- Outer arm of a palletizing robot, between elbow and wrist. 400 a year.
- Datum: elbow axis; x to the wrist, y up, z toward the inner arm.
- Elbow reducer's output, from +z: face z 43, spigot Ø320, 24 M16 on Ø280, 130 kN each, peak 18.7 kNm.
- Its motor, from -z: face z 3, spigot Ø180, four M12 on Ø215, shaft seal Ø72.
- Wrist reducer, x 1,050, from -z: flange face z 62, spigot Ø244, 18 M10 on Ø268; body Ø236 to z 91; its gears reach z 107 in oil.
- Load: 300 kg, 400 mm beyond the wrist axis; wrist 130 kg.
- Valve gear, 50 kg, on two M16 on top at x -64 and 316.
- Two end-stop buffers, M10, at radius 262, z 168, at -98° and -84°.
- Hose clamps, M8, on the +z side at (480, 138) and (912, 56); hose bracket, two M8, 36 mm apart on a line at 30° to x, about (296, 156).
- Earth lead, M8, on the +z side at (272, 106).
- Dust and hosing.

The arm hangs far out, so its weight loads every axis behind it. I cast it in A356 as a closed hollow with 16 mm walls, on sand cores. Two Ø92 windows on the -z side carry the core and let the sand out; bolted covers close them.

The depth falls from about 450 mm at the elbow to about 280 mm at the waist and grows to 330 mm round the wrist reducer. At the waist the load and wrist give about 3.6 kNm; with a section modulus near 800,000 mm³ that is only some 5 MPa.

The 24 screws hold 24 x 130 kN x 0.12 x 0.14 m = 52 kNm by friction. Straight under a Ø24 head the aluminium would see 610 MPa. Spot faces of Ø32 therefore take hardened Ø30 washers, which bring it to 280 MPa.

A domed pocket closes the wrist reducer's oil room, and a cast lug under the elbow carries both buffers.

The wrist reducer's Ø244 bore is machined right through to z 93, where it opens into the pocket, and clears the Ø236 body by 4 mm a side. If it stopped at z 74, just past the spigot, the raw wall from there to z 91 would leave the body just 0.2 to 0.6 mm a side, less than a sand casting's scatter, and the reducer might jam.

The model, in CadQuery:

```python
"""Forearm. A3 is the elbow axis, A5 the wrist axis."""

import math
import cadquery as cq

FOREARM_LENGTH = 1050
PITCH = {3: 0.5, 4: 0.7, 5: 0.8, 6: 1, 8: 1.25, 10: 1.5, 12: 1.75, 16: 2, 24: 3}
TAP_DRILL = {3: 2.5, 4: 3.3, 5: 4.2, 6: 5, 8: 6.8, 10: 8.5, 12: 10.2, 16: 14}
CLEARANCE = {3: 3.4, 5: 5.5, 6: 6.6, 8: 9, 10: 11, 12: 13.5, 16: 17.5, 24: 26}
HARD_WASHER = {10: (10.5, 18, 1.6), 16: (17, 30, 3)}  # ISO 7092 and ISO 7089, 300 HV, under the carriers' screws that bear on aluminium: bore, outside, thickness
TOOLING = 8.5  # holes by which the castings are screwed to their fixtures
LEAD_IN = 1
STOCK = 3  # on the machined faces of castings
DRAFT = 1
SLOPE = math.tan(math.radians(DRAFT))
ELBOW_GEAR = dict(carrier=160, recess=8, carrier_bolts=(16, 140, range(0, 360, 15)))
WRIST_GEAR = dict(pilot=122, flange=146, flange_z=(29, 47), case_z=(9, 76), dowel=10, case_bolts=(10, 134, range(0, 360, 20)))
DOWEL, DOWEL_SEAT = (8, 20), 10  # ISO 2338; one clocks each case and each carrier
DOWEL_SLOT, DOWEL_SLOT_DEPTH = (9, 8.04), DOWEL[1] - DOWEL_SEAT + 3  # length, width; it points at the axis, so that the spigot alone centres
LARGE_MOTOR = dict(spigot=90, bolts=(12, 107.5, range(45, 360, 90)), seat=131, seal=(36, 8), wall=40)
SPIGOT_DEPTH = 5
A3_SEAT = 43
FOREARM_FACE, FOREARM_HUB, TIP_RADIUS, TIP_BACK = 136, 225, 165, 22
A5_SEAT, TIP_FLOOR = 15, 112
RECESS_AT, RECESS_RADIUS, RECESS_FLOOR = (1035, 0), 84, 128
FOREARM_PARTING, FOREARM_WALL = 60, 16
LOAD_BOSSES = ((-64, 272), (316, 250))
FOREARM_PADS = ((553, 135, 154), (522, 40, 156), (855, 71, 185), (843, -26, 186))
CLAMP_PADS = ((480, 138, 150), (912, 56, 188))
BRACKET_PAD = 141
CORE_WINDOWS = ((330, 50, -60), (690, 42, -10))
TIP_PLUGS, PLUG_FLOOR = ((108, 20), (108, -95)), 142  # radius and angle about A5
A3_LUG, A3_LUG_ARC, A3_STOP_RADIUS, A3_STOP_LEVEL = -98, 14, 262, 168
A3_LUG_TOP = A3_STOP_LEVEL + 22


def at(x, y, z=0):
    return cq.Location((x, y, z))


def turn(angle):
    return cq.Location((0, 0, 0), (0, 0, 1), angle)


SIDE, FLIP = cq.Location((0, 0, 0), (1, 0, 0), 90), cq.Location((0, 0, 0), (1, 0, 0), 180)  # SIDE turns y to +z and z to -y
TIP = at(FOREARM_LENGTH, 0)


def polar(radius, angle):
    return radius * math.cos(math.radians(angle)), radius * math.sin(math.radians(angle))


def facing(point, way):
    """A place whose z points the given way, out of the work."""
    return cq.Location(cq.Plane(point, normal=way))


def bolt_ring(bolts, frame):
    return [frame * at(*polar(bolts[1], angle)) for angle in bolts[2]]


def outline(*corners):
    """A face in XY from corners (x, y) or (x, y, radius)."""
    clockwise = sum(a[0] * b[1] - a[1] * b[0] for a, b in zip(corners, corners[1:] + corners[:1])) < 0
    points = [cq.Vector(c[0], c[1], 0) for c in corners]
    face = cq.Face.makeFromWires(cq.Wire.makePolygon(points[::-1] if clockwise else points, close=True))
    for x, y, radius in (c for c in corners if len(c) == 3):
        corner = min(face.Vertices(), key=lambda v: (v.Center() - cq.Vector(x, y, 0)).Length)
        face = face.fillet2D(radius, [corner])
    return face


def eased(before, corner, after):
    """Two chamfers in place of a corner's radius."""
    tip = cq.Vector(corner[0], corner[1], 0)
    ways = [(cq.Vector(other[0], other[1], 0) - tip).normalized() for other in (before, after)]
    half = ways[0].getAngle(ways[1]) / 2
    first, last = (tip + way * (corner[2] / math.tan(half)) for way in ways)
    middle = tip + (ways[0] + ways[1]).normalized() * (corner[2] * (1 / math.sin(half) - 1))
    return [(point.x, point.y) for point in (first, middle, last)]


def spin(corners, frame=cq.Location()):
    """Revolves corners (r, z) about the frame's z; small radii on large rings are chamfered"""
    points = []
    for before, corner, after in zip(corners[-1:] + corners[:-1], corners, corners[1:] + corners[:1]):
        points += eased(before, corner, after) if len(corner) == 3 and corner[2] < corner[0] / 12 else [corner]
    return cq.Solid.revolve(outline(*points).moved(SIDE), 360, cq.Vector(0, 0, 0), cq.Vector(0, 0, 1)).moved(frame)


def block(corners, height, taper, frame):
    """Extrudes corners along the frame's z, with draft."""
    return cq.Solid.extrudeLinear(outline(*corners), cq.Vector(0, 0, height), taper).moved(frame)


def placed(shape, places):
    return cq.Workplane().newObject([shape.moved(place) for place in places])


def hole(places, drill, depth, thread=0, length=0):
    """Drills for holes; a place's -z points into the work."""
    steps = [(thread / 2, 1), (thread / 2, -length), (drill / 2, -length)] if thread else [(drill / 2, 1)]
    return placed(spin([(0, 1), *steps, (drill / 2, -depth), (0, -depth - 0.3 * drill)]), places)


def tapped(places, size, length, pitch=None, depth=None):
    drill = size - pitch if pitch else TAP_DRILL[size]
    pitch = pitch or PITCH[size]
    return hole(places, drill, depth or length + 2 * pitch, size, length)


def seat(places, outer, inner, height, fit=False):
    """Cutters for rings cut down to the places' XY; fit: the wall is a pilot, with its lead-in."""
    top = [(outer, height - LEAD_IN), (outer + LEAD_IN, height)] if fit else [(outer, height)]
    return placed(spin([(inner, 0), (outer, 0), *top, (inner, height)]), places)


def motor_seats(motor, frame):
    """Flange face, spigot and shaft seal's bore for a motor that stands on the frame's XY."""
    return [seat([frame], motor["seat"], 0, STOCK + 1),
            seat([frame * at(0, 0, -SPIGOT_DEPTH)], motor["spigot"], 0, SPIGOT_DEPTH, True),
            seat([frame * at(0, 0, -SPIGOT_DEPTH - motor["seal"][1] - 4)], motor["seal"][0], 0, motor["seal"][1] + 4, True)]


def case_dowel(gear):
    return turn(gear["dowel"]) * at(gear["case_bolts"][1], 0, gear["flange_z"][1])


def carrier_dowel(gear):
    """In line with one of the carrier's posts, behind which the anvil stands while it is pressed in"""
    return FLIP * at(-0.72 * gear["carrier"], 0)


def section(row, core):
    """The wire round a row: x, y0, y1, z0, z1, mid, top, bottom, lean0, lean1, crown."""
    x, y0, y1, z0, z1, mid, top, bottom, lean0, lean1, row_crown = row
    y, half, edges = (y0 + y1) / 2, (y1 - y0) / 2, []
    for high, power, leans, crown, spans in ((z1 - mid, top, (lean1, lean0), row_crown, 18), (z0 - mid, bottom, (2, 2), 0, 12)):
        lean = [min(math.tan(math.radians(a)) * abs(high), 0.5 * half) for a in leans]
        fine = []
        for k in range(401):
            angle = k * math.pi / 400
            rise = math.sin(angle) ** (2 / power) if 0 < k < 400 else 0
            across = math.copysign(abs(math.cos(angle)) ** (2 / power), math.cos(angle))
            fine.append(cq.Vector(x, y + (half - lean[k > 200] * rise) * across, mid + (high - crown * across ** 2) * rise))
        run = [0]
        for a, b in zip(fine, fine[1:]):  # the creases keep their place among the points from row to row
            run.append(run[-1] + math.hypot((b.y - a.y) / half, (b.z - a.z) / high * 0.7))
        points, i = [fine[0]], 0
        for k in range(1, spans):
            s = run[-1] * k / spans
            while run[i + 1] <= s:
                i += 1
            points.append(fine[i] + (fine[i + 1] - fine[i]) * ((s - run[i]) / (run[i + 1] - run[i])))
        points.append(fine[-1])
        if core:
            edges += [cq.Edge.makeLine(a, b) for a, b in zip(points, points[1:])]
        else:
            ends = (points[1] - points[0], points[-1] - points[-2])
            ways = [cq.Vector(0, -side, way * high).normalized() * step.Length for side, way, step in zip(lean, (1, -1), ends)]
            edges.append(cq.Edge.makeSpline(points, ways, parameters=list(range(spans + 1)), scale=False))
    return cq.Wire.assembleEdges(edges)


def round_end(row, way, tip_top=None):
    """Rows that close a loft in a half circle about the row's middle; tip_top: how full its edge is there."""
    x, y0, y1, z0, z1, mid, top, bottom, lean0, lean1, crown = row
    radius, y, rows = (y1 - y0) / 2, (y0 + y1) / 2, []
    for angle in (12, 24, 36, 48, 58, 67, 75, 82):
        half, out = polar(radius, angle)
        share = out / radius
        fall = lambda power: (1 - share ** power) ** (1 / power)
        high = z1 - crown * share ** 2 - mid
        rows.append((x + way * out, y - half, y + half, mid + (z0 - mid) * fall(2 * bottom), mid + high * fall(tip_top or 2 * top),
                     mid, top, bottom, lean0, lean1, crown * (1 - share ** 2)))
    return rows[::way]


def flowing(rows, count, wall=0):
    """The solid through rows, set at even steps on curves that never overshoot; with a wall, the room inside it, which has flats round its section."""
    steps = [math.hypot(b[0] - a[0], max(abs(v - u) for u, v in zip(a[1:5], b[1:5]))) for a, b in zip(rows, rows[1:])]
    rows = [(r[0], r[1] + wall, r[2] - wall, r[3] + wall, r[4] - wall, *r[5:]) for r in rows]
    rates = [[(v - u) / h for u, v in zip(a, b)] for a, b, h in zip(rows, rows[1:], steps)]
    slopes = [rates[0], *([2 * p * q / (p + q) if p * q > 0 else 0 for p, q in zip(a, b)] for a, b in zip(rates, rates[1:])), rates[-1]]
    wires = []
    for i in range(count):
        s, k = i * sum(steps) / (count - 1), 0
        while k < len(steps) - 1 and s > steps[k]:
            s, k = s - steps[k], k + 1
        t, h = s / steps[k], steps[k]
        row = [(1 + 2 * t) * (1 - t) ** 2 * a + t * (1 - t) ** 2 * h * p + t * t * (3 - 2 * t) * b + t * t * (t - 1) * h * q
               for a, b, p, q in zip(rows[k], rows[k + 1], slopes[k], slopes[k + 1])]
        wires.append(section(row, wall > 0))
    return cq.Solid.makeLoft(wires)


WINDOW_SCREWS = (6, 60, range(0, 360, 60))
ELBOW_ROW = (0, -218, 218, -70, 131, FOREARM_PARTING, 10, 6, 2, 2, 4)
TIP_ROW = (FOREARM_LENGTH, -TIP_RADIUS, TIP_RADIUS, TIP_BACK + 4, 192, FOREARM_PARTING, 9, 6, 4, 4, 42)
FOREARM_ROWS = [ELBOW_ROW, (190, -166, 216, -62, 133, FOREARM_PARTING, 10, 5, 4, 6, 6), (350, -104, 208, -45, 138, FOREARM_PARTING, 10, 4.5, 6, 10, 10),
                (520, -84, 198, -22, 150, FOREARM_PARTING, 10, 4.5, 6, 10, 16), (700, -98, 183, 5, 167, FOREARM_PARTING, 10, 4.5, 6, 9, 24),
                (860, -128, 170, 22, 182, FOREARM_PARTING, 9, 5, 5, 6, 33), TIP_ROW]
A3_GEAR = at(0, 0, A3_SEAT)
A3_MOTOR = A3_GEAR * at(0, 0, -LARGE_MOTOR["wall"]) * FLIP
A3_CARRIER_SCREWS = bolt_ring(ELBOW_GEAR["carrier_bolts"], A3_MOTOR)
A3_WASHER_SEATS = seat([screw * at(0, 0, -HARD_WASHER[16][2]) for screw in A3_CARRIER_SCREWS], HARD_WASHER[16][1] / 2 + 1, 0, 8)
A5_FLANGE = A5_SEAT + WRIST_GEAR["flange_z"][1]
A5_BORE_END = A5_SEAT + WRIST_GEAR["case_z"][1] + 2  # past the gear's body, where the bore opens into the pocket
A5_PLUGS = [TIP * at(*polar(*plug), PLUG_FLOOR) for plug in TIP_PLUGS]
GUTTER = -8  # round the A3 carrier
FOREARM_DRAINS = hole([A3_GEAR * at(*polar(177, angle), GUTTER) for angle in range(30, 360, 60)], TOOLING, 36)
A3_BUFFERS = [turn(A3_LUG + arc) * facing((A3_STOP_RADIUS, -way * SLOPE * (A3_STOP_LEVEL - FOREARM_PARTING), A3_STOP_LEVEL), (0, way, SLOPE))
              for arc, way in ((0, -1), (A3_LUG_ARC, 1))]
A3_LUG_CORE, A3_LUG_CORE_RADIUS = at(*polar(251, A3_LUG + A3_LUG_ARC / 2), FOREARM_PARTING), 19
FOREARM_BRACKET = at(296, 156, BRACKET_PAD) * turn(30)
BRACKET_SCREWS = [at(x, 0) for x in (-18, 18)]
EARTH_STUD = at(272, 106, BRACKET_PAD)
FOREARM_WINDOWS = [at(*window) * FLIP for window in CORE_WINDOWS]
FOREARM_SEATS = [
    seat([A3_GEAR], ELBOW_GEAR["carrier"], 0, ELBOW_GEAR["recess"], True),
    seat(A5_PLUGS, 21, 0, 50),
    *motor_seats(LARGE_MOTOR, A3_MOTOR),
    A3_WASHER_SEATS,
    seat([TIP * at(0, 0, A5_FLANGE) * FLIP], WRIST_GEAR["flange"] + 2, WRIST_GEAR["pilot"] - 8, STOCK + 1),
    seat([TIP * at(0, 0, A5_BORE_END) * FLIP], WRIST_GEAR["pilot"], WRIST_GEAR["pilot"] - 16, A5_BORE_END - A5_FLANGE, True),
]
FOREARM_DOWELS = (A3_GEAR * carrier_dowel(ELBOW_GEAR), TIP * at(0, 0, A5_SEAT) * case_dowel(WRIST_GEAR))
FOREARM_HOLES = [
    hole(A3_CARRIER_SCREWS, CLEARANCE[16], 44),
    tapped(bolt_ring(LARGE_MOTOR["bolts"], A3_MOTOR), 12, 24),
    tapped(bolt_ring(WRIST_GEAR["case_bolts"], TIP * at(0, 0, A5_FLANGE) * FLIP), 10, 24),
    tapped(A5_PLUGS, 18, 14, 1.5, 34),
    tapped([facing((x, y, FOREARM_PARTING), (0, 1, 0)) for x, y in LOAD_BOSSES], 16, 26),
    tapped([at(*pad) for pad in FOREARM_PADS + CLAMP_PADS], 8, 14),
    tapped([FOREARM_BRACKET * screw for screw in BRACKET_SCREWS] + [EARTH_STUD, at(329, 112, BRACKET_PAD), at(298, 24, BRACKET_PAD)], 8, 16),
    tapped(A3_BUFFERS, 10, 20),
    tapped([screw for window in FOREARM_WINDOWS for screw in bolt_ring(WINDOW_SCREWS, window)], 6, 12),
    FOREARM_DRAINS,
]


def forearm_skin():
    skin = (
        cq.Workplane(obj=flowing([*round_end(ELBOW_ROW, -1), *FOREARM_ROWS, *round_end(TIP_ROW, 1, TIP_ROW[6])], 40))
        .union(spin([(0, 10), (FOREARM_HUB - 14, 10), (FOREARM_HUB + 1, FOREARM_PARTING), (FOREARM_HUB - 1, FOREARM_FACE, 3), (0, FOREARM_FACE)]))
        .union(spin([(0, TIP_BACK), (TIP_RADIUS - 6, TIP_BACK, 3), (TIP_RADIUS - 5, FOREARM_PARTING - 1), (0, FOREARM_PARTING - 1)], TIP))
    )
    for x, top in LOAD_BOSSES:
        skin = skin.union(spin([(0, -84), (41, -84), (34, 0, 4), (0, 0)], facing((x, top, FOREARM_PARTING), (0, 1, 0))))
    pad = cq.Sketch().rect(44, 44).vertices().fillet(13)
    for x, y, top in FOREARM_PADS + CLAMP_PADS:
        skin = skin.union(cq.Workplane("XY", origin=(x, y, top - 30)).placeSketch(pad).extrude(30, taper=7))
    bracket = [(244, 190, 14), (346, 190, 14), (352, 100, 20), (300, -14, 20), (248, 60, 30)]
    lug = [(205, 0), (288, 0, 5), (*polar(288, A3_LUG_ARC), 5), polar(205, A3_LUG_ARC)]
    foot = [polar(205, -20), polar(280, 1), polar(280, A3_LUG_ARC - 1), polar(205, A3_LUG_ARC + 20)]
    lug_frame = turn(A3_LUG) * at(0, 0, FOREARM_PARTING)
    skin = (
        skin.union(block(bracket, 36, 4, at(0, 0, BRACKET_PAD - 36)))
        .union(block(lug, A3_LUG_TOP - FOREARM_PARTING, DRAFT, lug_frame))
        .union(block(foot, FOREARM_FACE - FOREARM_PARTING, DRAFT, lug_frame))
        .cut(spin([(0, FOREARM_FACE), (237, FOREARM_FACE), (239, 200), (0, 200)]))
    )
    for window in FOREARM_WINDOWS:
        skin = skin.union(spin([(0, -42), (78, -42), (73, 0, 3), (0, 0)], window))
    return skin.cut(spin([(0, RECESS_FLOOR), (RECESS_RADIUS - 4, RECESS_FLOOR, 8), (RECESS_RADIUS + 1, 200), (0, 200)], at(*RECESS_AT)))


def forearm_rooms():
    """The hollow with its two windows, the A3 motor's well, and the pockets of the A3 and A5 gears"""
    pilot = WRIST_GEAR["pilot"] - STOCK
    carrier, recess = ELBOW_GEAR["carrier"], ELBOW_GEAR["recess"]
    dome = (
        cq.Workplane(obj=spin([(0, 90), (pilot, 90), (136, 102, 8), (132, 134, 14), (100, 154), (0, 160)], TIP))
        .cut(spin([(0, TIP_FLOOR), (RECESS_RADIUS + 8, TIP_FLOOR, 8), (RECESS_RADIUS + 13, 200), (0, 200)], at(*RECESS_AT)))
        .cut(placed(cq.Solid.makeCylinder(29, 80), [plug * at(0, 0, -20) for plug in A5_PLUGS]))
    )
    first = (95, -198, 217, -67, *ELBOW_ROW[4:])
    last = (985, -156, *TIP_ROW[2:4], 189, *TIP_ROW[5:])
    rooms = (
        cq.Workplane(obj=flowing([first, *FOREARM_ROWS[1:-1], last], 16, FOREARM_WALL))
        .cut(spin([(0, -100), (204, -100), (198, 18), (FOREARM_HUB - 2, 22), (FOREARM_HUB - 2, 200), (0, 200)]))
        .cut(spin([(0, 0), (165, 0), (165, 76), (150, 90), (150, 200), (0, 200)], TIP))
        .union(placed(cq.Solid.makeCylinder(46, 92), [window * at(0, 0, 30 - 92) for window in FOREARM_WINDOWS]))
        .union(spin([(0, -STOCK - 60), (31, -STOCK - 60), (31, STOCK), (carrier - STOCK - 1, STOCK), (carrier - STOCK, recess), (168, recess),
                     (170, GUTTER), (203, GUTTER, 6), (207, 130), (0, 130)], A3_GEAR))
        .union(spin([(0, STOCK), (128, STOCK), (130, 2), (186, 2, 3), (191, 110), (0, 110)], A3_MOTOR))
        .union(spin([(0, 0), (WRIST_GEAR["flange"] + 5, 0), (WRIST_GEAR["flange"] + 3, A5_FLANGE - STOCK), (pilot, A5_FLANGE - STOCK), (pilot - 1, 100), (0, 100)], TIP))
        .union(dome)
        .union(spin([(0, 0), (A3_LUG_CORE_RADIUS, 0), (A3_LUG_CORE_RADIUS - 2, 58, 8), (0, 58)], A3_LUG_CORE))
    )
    for x, top in LOAD_BOSSES:
        rooms = rooms.union(spin([(0, -100), (22, -100), (19, -38, 6), (0, -38)], facing((x, top, FOREARM_PARTING), (0, 1, 0))))
    return rooms


forearm = forearm_skin().cut(forearm_rooms())
for cutter in FOREARM_SEATS:
    forearm = forearm.cut(cutter)
dowel_slot = cq.Workplane("XY").slot2D(*DOWEL_SLOT).extrude(DOWEL_SLOT_DEPTH)
forearm = forearm.cut(placed(dowel_slot.val(), FOREARM_DOWELS))
for cutter in FOREARM_HOLES:
    forearm = forearm.cut(cutter)

result = forearm
```
